- 800,000 a year. Closes a drone's motor housing from below, holds the motor in, and is the foot it lands on.
- Datum: motor axis, floor z 0, +x away from the craft; mm.
- Housing: underside z 16, 11 across, bore 9.4. Outside at +x is a barb 2 wide, radius 5.5 to 6.05, with a flat top at z 20. Below the barb the wall has a notch 4.6 wide, from the underside up to z 16.9.
- Motor can 6 across, rear rim at z 11.3; it runs warm.
- Two 0.6 leads leave the motor's rear and turn up into the arm at -x. The arm's channel is 5.0 wide, open below as far as x -20; its inner ribs end at z 16.9. From x -20 a slot 1.8 wide leads on through the wall of the arm's hub to x -21. The hub folds about x -24, on a seat of the craft's shell 8.6 across with its top at z 15.9. The leads must be covered.
- A removable guard grips the cap between z 14 and 16: bore 9.3, with a gap 4.6 wide toward -x. At +x it has a tooth 2.2 wide, radius 4.9 to 5.85, that rises to z 16.8. It pulls off downward by hand.
- Landing load 4 N.

One piece has to be foot, motor stop and wire cover, so it is moulded, in PA6 for its snap and for landings beside a warm motor.

A spigot centres it in the housing. On the outer side a loop 0.7 mm thick springs over the barb and catches its flat top with 0.1 mm of play. Inside, four ribs centre the can and end in ledges at z 11.2, 0.1 mm under its rim, so the motor can't work its way down.

The body narrows from 9.5 to 8.2 mm and then in a cone to a 3.3 mm nub. Walls are about 0.8 mm.

A hollow chin toward the craft leads the wires up. From it a 0.7 mm tongue runs to the hub under the arm's ribs and shuts the channel. The chin is 4.4 mm wide and also keys the guard's gap. Two lugs stand out 0.4 mm under the guard's collar; their 45° upper faces let it pull off.

CAD program (FreeCAD, mm):

```python
"""Foot cap."""

import math

import FreeCAD as App
import Part
from FreeCAD import Vector

ARM_L = 24  # fold axis to rotor axis
WALL = 0.95
DRAFT = 1
CORE_DRAFT = 0.75
PLAY = 0.1  # a side, between mouldings
Z_SILL = 15.9
ARM_W = 6.6
ARM_WALL = 0.8
Z_ARM = Z_SILL + PLAY
HUB_R = 3.9
STUB_R = 2.9
WAY_W = 1.8  # passages for a motor's two leads
Z_COVER, COVER_T = Z_ARM + 0.2, 0.7  # a tongue of the foot cap shuts the channel under the leads
MOTOR_D = 6
MOTOR_L = 15
Z_MOTOR = 26.3  # its front face
POD_R = 5.5
POD_BORE_R = POD_R - ARM_WALL
BARB_W = 2
Z_BARB = 20
SNAP_PLAY = 0.1  # over the barb, and under the can
CAP_R, CAP_LOW_R, CAP_WALL = 4.75, 4.1, 0.8
Z_CAP_SEAT, Z_CAP_CONE, Z_NUB = 13.8, 5.9, 2.7
NUB_R = 1.65
SPIGOT_H = 2.2
LUG_W, LUG_OUT, LUG_H = 2, 0.4, 1.6  # two lugs that the guard's collar snaps over
CHIN_W, CHIN_OUT, Z_CHIN, Z_CHIN_ROOT = 4.4, 7, 12, 10
KEEL_W, KEEL_OUT, Z_KEEL = 3.2, 5.1, 8.3
WAY_OUT, Z_WAY = 4.25, 9.2
LOOP_W, LOOP_T, LOOP_FLARE, Z_LOOP = 4.4, 0.7, 0.45, 21.2
COLLAR_H = 2

ORIGIN, X_AXIS, Z_AXIS = Vector(0, 0, 0), Vector(1, 0, 0), Vector(0, 0, 1)


def rounded(points, radii):
    """A closed wire through the points, with radii at some corners by their index."""
    corners = []
    for i, p in enumerate(points):
        r = radii.get(i, 0)
        if not r:
            corners.append((p, None, p))
            continue
        a = (points[i - 1] - p).normalize()
        b = (points[(i + 1) % len(points)] - p).normalize()
        half = a.getAngle(b) / 2
        setback = r / math.tan(half)
        middle = p + (a + b).normalize() * (r / math.sin(half) - r)
        corners.append((p + a * setback, middle, p + b * setback))
    edges = []
    for i, (start, middle, end) in enumerate(corners):
        edges.append(Part.LineSegment(corners[i - 1][2], start).toShape())
        if middle is not None:
            edges.append(Part.Arc(start, middle, end).toShape())
    return Part.Wire(edges)


def panel(x0, x1, y0, y1, z, corner=0.0):
    """A rectangle by its edges."""
    points = [Vector(x0, y0, z), Vector(x1, y0, z), Vector(x1, y1, z), Vector(x0, y1, z)]
    return rounded(points, {i: corner for i in range(4)})


def tapered(x0, x1, y0, y1, z, height, taper, corner=0.0):
    """A block on a panel, narrowing away from it by the taper."""
    d = abs(height) * math.tan(math.radians(taper))
    end = panel(x0 + d, x1 - d, y0 + d, y1 - d, z + height, corner - d if corner else 0)
    return Part.makeLoft([panel(x0, x1, y0, y1, z, corner), end], True, True)


def wedge(x0, x1, width, z, height):
    """A sharp-edged block about the XZ plane, narrowing upwards by the draft."""
    d, half = height * math.tan(math.radians(DRAFT)), width / 2
    block = Part.makeWedge(x0, 0, -half, d - half, x0 + d, x1, height, half, half - d, x1 - d)
    return block.rotated(ORIGIN, X_AXIS, 90).translated(Vector(0, 0, z))


def side_face(points):
    """A face in the XZ plane."""
    points = [Vector(x, 0, z) for x, z in points]
    return Part.Face(Part.makePolygon(points + points[:1]))


def slab(points, width):
    """A profile in the XZ plane, thickened evenly to both sides."""
    return side_face(points).translated(Vector(0, -width / 2, 0)).extrude(Vector(0, width, 0))


def cover():
    """From the chin to the hub, where its tip shuts the leads' slot and is trapped over the shell's seat."""
    half = ARM_W / 2 - ARM_WALL - 1.5 * PLAY
    plate = panel(HUB_R + 3 * PLAY - ARM_L, WALL - CHIN_OUT - PLAY, -half, half, Z_COVER, 0.5)
    tip = panel(STUB_R + 2 * PLAY - ARM_L, -CHIN_OUT, 1.5 * PLAY - WAY_W / 2, WAY_W / 2 - 1.5 * PLAY, Z_COVER, 0.2)
    plate, tip = [Part.Face(wire).extrude(Vector(0, 0, COVER_T)) for wire in (plate, tip)]
    return plate.fuse(tip).removeSplitter()


z_motor_end, loop_in = Z_MOTOR - MOTOR_L - SNAP_PLAY, POD_R + PLAY
spigot_r = POD_BORE_R - PLAY / 2
bore_r, z_top = spigot_r - CAP_WALL + 0.1, Z_ARM + SPIGOT_H

profile = [(0, 0), (NUB_R - 0.1, 0), (NUB_R + 0.1, Z_NUB), (CAP_LOW_R, Z_CAP_CONE), (CAP_R, Z_CAP_SEAT), (CAP_R, Z_ARM), (spigot_r, Z_ARM),
           (spigot_r, z_top - 0.4), (spigot_r - 0.2, z_top), (0, z_top)]
outline = rounded([Vector(x, 0, z) for x, z in profile], {1: 1.2, 3: 1})
cap = Part.Face(outline).revolve(ORIGIN, Z_AXIS, 360)

# chin and keel, which hide the leads and key the guard
for width, out, z_nose, z_root in ((CHIN_W, CHIN_OUT, Z_CHIN, Z_CHIN_ROOT), (KEEL_W, KEEL_OUT, Z_KEEL + 0.9, Z_KEEL - 0.6)):
    block = tapered(-out, 0, -width / 2, width / 2, Z_ARM, z_root - Z_ARM, DRAFT, 0.5)
    below = slab([(-3.6, z_root), (3.6 - 2 * out, 2 * z_nose - z_root), (3.6 - 2 * out, z_root - 1), (-3.6, z_root - 1)], 2 * width)
    cap = cap.fuse(block.cut(below)).removeSplitter()

# lugs: the guard pulls off over their 45 degree backs at about 6 N
top = Z_ARM - COLLAR_H
lug = slab([(CAP_R - 0.5, top - LUG_H), (CAP_R + LUG_OUT, top - 0.5), (CAP_R + LUG_OUT, top - 0.3), (CAP_R - 0.1, top + 0.2), (CAP_R - 0.5, top + 0.2)], LUG_W)
for turn in (90, -90):
    cap = cap.fuse(lug.rotated(ORIGIN, Z_AXIS, turn)).removeSplitter()

# hollow, with four ribs that centre the motor and catch its rim
hollow = side_face([(0, 1.2), (0.7, 1.2), (0.9, Z_NUB + 0.3), (CAP_LOW_R - CAP_WALL, Z_CAP_CONE + 0.3), (bore_r - 0.05, Z_CAP_SEAT), (bore_r, z_top), (0, z_top)])
hollow = hollow.revolve(ORIGIN, Z_AXIS, 360)
rib = slab([(MOTOR_D / 2 - 0.7, 2), (CAP_R, 2), (CAP_R, z_motor_end + 3.4), (MOTOR_D / 2 + 0.5, z_motor_end + 3.4), (MOTOR_D / 2 + 0.05, z_motor_end + 2.4),
            (MOTOR_D / 2 + 0.02, z_motor_end), (MOTOR_D / 2 - 0.6, z_motor_end)], 0.7)
for k in range(4):
    hollow = hollow.cut(rib.rotated(ORIGIN, Z_AXIS, 45 + 90 * k))
cap = cap.cut(hollow)
cap = cap.cut(tapered(-WAY_OUT, 0, -WAY_W / 2 + 0.1, WAY_W / 2 - 0.1, Z_WAY, z_top - Z_WAY, -CORE_DRAFT))
cap = cap.cut(tapered(-CHIN_OUT + WALL, 0, -CHIN_W / 2 + WALL + 0.1, CHIN_W / 2 - WALL - 0.1, Z_CHIN + 0.6, z_top - Z_CHIN, -CORE_DRAFT, 0.3))

# the cover of the arm's channel, which stands on the chin
cap = cap.fuse(Part.makeBox(WALL - PLAY, CHIN_W - 1, Z_COVER - Z_ARM, Vector(-CHIN_OUT, 0.5 - CHIN_W / 2, Z_ARM))).removeSplitter()
cap = cap.fuse(cover()).removeSplitter()

# the loop that snaps over the pod's barb
cap = cap.fuse(Part.makeBox(loop_in + LOOP_T - bore_r - 0.15, LOOP_W, CAP_WALL, Vector(bore_r + 0.15, -LOOP_W / 2, Z_ARM))).removeSplitter()
loop = slab([(loop_in, Z_ARM), (loop_in + LOOP_T, Z_ARM), (loop_in + LOOP_T + 0.1, Z_BARB), (loop_in + LOOP_T + LOOP_FLARE, Z_LOOP - 0.3),
             (loop_in + LOOP_T + LOOP_FLARE, Z_LOOP), (loop_in + LOOP_FLARE, Z_LOOP), (loop_in + 0.05, Z_BARB + 0.4)], 2 * LOOP_W)
loop = loop.common(wedge(0, 2 * POD_R, LOOP_W, Z_ARM, Z_LOOP - Z_ARM))
cap = cap.fuse(loop).removeSplitter()
cap = cap.cut(wedge(CAP_R + 0.1, 2 * POD_R, BARB_W + 0.4, Z_ARM, Z_BARB + SNAP_PLAY - Z_ARM))

result = cap.removeSplitter()
Part.show(result)
```
